- Housing of a garment steamer's base: covers boiler and mains wiring, carries the water tank. 200,000 a year.
- Datum: base centre on the floor; x right, y back, z up, in mm.
- Chassis: top edge 216 x 296 at z 36; pillars end at z 125 under (±56, -82) and (±40, 30), 4.2 screws from below.
- Tank: 17 N full, front face at y 58.8, underside at z 132. Its cap, 48.2 across, hangs at (0, 103). Its grip has 8 mm holes at (±67, 50), z 240.
- Water cup under the cap: O-ring 62 x 3 round it at z 90. A blocked hose pushes 126 mL of hot water up out of the cup; none may reach the wiring.
- Through the top, near z 240: 28 pole at (0, 36); boiler neck, 24 across, at (0, -41), O-ring 24 x 2.5; switch at (0, -90); lamp at (0, 3).
- Top cover: stands on z 240 with four 6 mm bosses at (±60, -55) and (±60, 5), 2.9 screws from below.
- Drain spout: 28 across, out through the back at x 0, z 52. The housing is lowered over it.
- Spills on top are expected. Glossy, unpainted.

The main risk is water over live parts, so the tray under the tank is moulded in one with the housing, and its only joint is the sealed one round the cup. Its rim rises 35 mm, from z 97 to 132, and carries the tank. With about 150 cm² of floor round the tank's cap, 126 mL stands only about 8 mm deep.

Below the tray a socket of 66.7 mm bore squeezes the cup's O-ring by 0.7 mm, with a chamfered mouth to lead it in. On top, walls 7.5 mm high stand round the holes for pole, lamp and switch, and the boiler's neck is sealed in its own socket. Spilt water therefore runs off into the tray, but for up to 7 mL in each of the four hollow screw posts, which are closed at the foot.

The four 3.2 mm holes for the cover's screws go through the same wet floor, and the cover's bosses stand on them unsealed: with no walls, water would creep past the screws toward the wiring. Each therefore has a wall too, 7.5 mm high and 8 mm in bore, round the 6 mm boss.

Two 7 mm studs enter the grip's holes and keep the tank upright.

The material is flame-retardant PP, injection moulded with 2.5 mm walls. A polished cavity gives the gloss, and the sides have 0.8 degrees of draft so that it releases without scuffing.

The model, in CadQuery:

```python
"""Shell."""

import cadquery as cq
from math import hypot, radians, tan

WALL, THIN = 2.5, 2.2  # large and small mouldings
CORNER_X, CORNER_Y = 46, 86
PLINTH_H = 36
SHELL_R, SHELL_TOP, SHOULDER_Z, SHOULDER_IN, ROUNDER = 63, 251.5, 165, 12.5, 20
DISH_Z, DISH_R = 240, (32.6, 44.6)
KNOB_Y, BOILER_Y, POLE_Y = -90, -41, 36
LAMP_Y = 3
UPSTAND = 7.5
REGULATOR_SCREWS = [(x, KNOB_Y) for x in (-14, 14)]
CASE_POSTS, POST_TOP = [(-56, -82), (56, -82), (-40, 30), (40, 30)], 125
DECK_SCREWS = [(x, y) for x in (-60, 60) for y in (-55, 5)]
SHELF_Z = 132
TRAY_Z = 97
BAY_Y = 58
TANK_Y = 103
TANK_STUDS = [(-67, 50), (67, 50)]
SEAT_Z = 40
SEAT_PORT = 12
DRAIN_Y = 164.5
DRAIN_R = 14
LOWER = (28, 10, 507)


def lean(depth, degrees=1):
    return abs(depth) * tan(radians(degrees))


def at(shape, *places):
    """Copies of a shape at each (x, y)."""
    copies = [shape.translate((x, y, 0)).val() for x, y in places]
    return cq.Workplane(obj=cq.Compound.makeCompound(copies))


def turned(*points):
    """An outline of (radius, z) revolved about z."""
    return cq.Workplane("XZ").polyline(points).close().revolve(360, (0, 0, 0), (0, 1, 0))


def peg(d, z0, z1, draft=1):
    """A boss or hole that is d across at z0 and narrows toward z1."""
    return turned((0, z0), (d / 2, z0), (d / 2 - lean(z1 - z0, draft), z1), (0, z1))


def pilot(screw, mouth, floor, share=0.8):
    """The hole for a tapping screw: that share of its diameter halfway down, 0.85 in glass-filled resin."""
    return peg(share * screw + lean(floor - mouth, 0.6), mouth, floor, 0.6)


def across(*points, width=500):
    """A side outline of (y, z) drawn out along x."""
    return cq.Workplane("YZ").polyline(points).close().extrude(width / 2, both=True)


def section(x, y, z, radius=0):
    """A rectangle at height z, with rounded corners if a radius is given."""
    sketch = cq.Sketch().rect(x, y)
    if radius:
        sketch = sketch.vertices().fillet(radius)
    return sketch.moved(cq.Location(cq.Vector(0, 0, z)))


def block(x, y, z0, z1, radius=0, draft=1):
    """A pad or pocket that is x by y at z0 and narrows toward z1."""
    less = lean(z1 - z0, draft)
    return (
        cq.Workplane("XY")
        .placeSketch(
            section(x, y, z0, radius),
            section(x - 2 * less, y - 2 * less, z1, radius - less if radius else 0),
        )
        .loft(ruled=True)
    )


def shoulder(z):
    return min(max(z - SHOULDER_Z, 0) / (SHELL_TOP - SHOULDER_Z), 1)


def levels(*rows, ruled=True):
    """The base's plan lofted through rows of (z, R): straight, or as the curved barrel."""
    sections = [
        section(
            2 * (CORNER_X + r),
            2 * (CORNER_Y + r),
            z,
            r + ROUNDER * ((z > SHOULDER_Z) if ruled else shoulder(z) ** 2.5),
        )
        for z, r in rows
    ]
    return cq.Workplane("XY").placeSketch(*sections).loft(ruled=ruled)


def barrel_radius(z, wall=0):
    slope = 4.5 * SHOULDER_IN * shoulder(z) ** 3.5 / (SHELL_TOP - SHOULDER_Z)
    return SHELL_R - lean(z - PLINTH_H, 0.8) - SHOULDER_IN * shoulder(z) ** 4.5 - wall * hypot(1, slope)


def barrel(wall):
    """The form that shell and tank share, with the dish in its top."""
    low, high = PLINTH_H - wall, SHELL_TOP - 1.6 * wall
    heights = [low + (high - low) * k / 17 for k in range(18)]
    body = levels(*[(z, barrel_radius(z, wall)) for z in heights], ruled=False)
    return body.cut(levels((DISH_Z - wall, DISH_R[0] + 0.4 * wall), (SHELL_TOP + 1, DISH_R[1] + 1 + 1.4 * wall)))


def bay(wall):
    """Room for the tank and the tray under it."""
    return across((BAY_Y - wall, TRAY_Z - wall), (200, TRAY_Z - wall), (200, 300), (BAY_Y - wall - lean(300 - TRAY_Z, 0.7), 300))


def tray_rim():
    """The shell's wall stands on round the tray, and carries the tank."""
    r = barrel_radius(SHELF_Z) - THIN
    return levels((TRAY_Z - 1, 80), (SHELF_Z, 80)).cut(
        levels((TRAY_Z - 2, r - lean(SHELF_Z - TRAY_Z, 0.8)), (SHELF_Z + 1, r))
    )


def drain_notch():
    r, low = DRAIN_R + 0.5, PLINTH_H - SEAT_Z - SEAT_PORT - 1
    return (
        cq.Workplane("XZ", origin=(0, DRAIN_Y, SEAT_Z + SEAT_PORT))
        .polyline([(-r - 0.6, low), (r + 0.6, low), (r - 0.3, r), (0.3 - r, r)])
        .close()
        .extrude(24)
        .edges("|Y")
        .edges(">Z")
        .fillet(r - 1)
    )


UPSTANDS = [(LOWER[0] + 0.35, (0, POLE_Y)), (12, (0, LAMP_Y))]
SHELL_HOLES = [*UPSTANDS, (10, (0, KNOB_Y)), *[(4.3, p) for p in REGULATOR_SCREWS], *[(3.2, p) for p in DECK_SCREWS]]

under, dam, tray = DISH_Z - WALL, DISH_Z + UPSTAND, TRAY_Z - WALL
shell = barrel(0).cut(bay(0).cut(tray_rim()))
shell = shell.cut(barrel(WALL).cut(bay(WALL)))
post = turned((0, under), (8, under), (6.3, POST_TOP + 18), (5, POST_TOP + 15), (4.7, POST_TOP), (0, POST_TOP))
shell = (
    shell.union(at(post, *CASE_POSTS))
    .cut(at(peg(11.4, DISH_Z, POST_TOP + 19), *CASE_POSTS))
    .cut(at(pilot(4.2, POST_TOP, POST_TOP + 15), *CASE_POSTS))
)
duct = block(36.8, 76.8, under, POST_TOP + 0.5, 18, 0.55).cut(block(32.2, 72.2, POST_TOP, under, 15.7, 0.55))
shell = shell.union(duct.translate((0, POLE_Y + 20, 0)).cut(bay(WALL / 2)))  # round the pole

# Under the tray a socket for the seat's O-ring, on it four ribs that lead the tank's cap in
socket = turned((31.4, tray), (35.7, tray), (35.5, tray - 11), (34.5, tray - 11), (33.4, tray - 9), (33.3, tray - 2.5), (31.5, tray - 2.5))
shell = shell.union(at(socket, (0, TANK_Y)))
lead = turned((25.2, TRAY_Z), (25.4, TRAY_Z + 7), (29, TRAY_Z + 15), (31, TRAY_Z + 15), (31.5, TRAY_Z))
rib = lead.intersect(block(2, 10, TRAY_Z, TRAY_Z + 15).translate((0, 28, 0)))
for a in range(45, 360, 90):
    shell = shell.union(rib.rotate((0, 0, 0), (0, 0, 1), a).translate((0, TANK_Y, 0)))
shell = shell.cut(at(peg(49.8, tray, TRAY_Z, 0), (0, TANK_Y)))
shell = shell.cut(drain_notch())

# Studs pass through the grip's arms and keep the tank upright
stud = turned((0, DISH_Z), (3.5, DISH_Z), (3.4, DISH_Z + 5.5), (2, DISH_Z + 9), (0, DISH_Z + 9))
shell = shell.union(at(stud, *TANK_STUDS)).cut(at(peg(3.2, under, DISH_Z + 6), *TANK_STUDS))

# Walls round the holes for pole, lamp, switch and the cover's screws, and a seal round the boiler's neck, keep out water on the dish
for d, place in UPSTANDS:
    shell = shell.union(at(peg(d + 4.4, DISH_Z, dam).cut(peg(d + 1, dam, DISH_Z)), place))
screw_wall = peg(11.4, DISH_Z, dam).cut(peg(8, dam, DISH_Z))  # the cover's 6 mm boss stands inside
shell = shell.union(at(screw_wall, *DECK_SCREWS))
knob_wall = block(43, 17, DISH_Z, dam, 8).cut(block(39.6, 13.6, dam, DISH_Z, 6.3))
shell = shell.union(at(knob_wall, (0, KNOB_Y)))
shell = shell.union(at(peg(32.6, DISH_Z, dam), (0, BOILER_Y)))
neck = turned((0, under), (15, under), (14.15, under + 1.5), (14.05, dam - 2), (13, dam - 2), (13, dam), (0, dam))
shell = shell.cut(at(neck, (0, BOILER_Y)))
for d, place in SHELL_HOLES:
    shell = shell.cut(at(peg(d, under, DISH_Z, 0), place))

result = shell
```
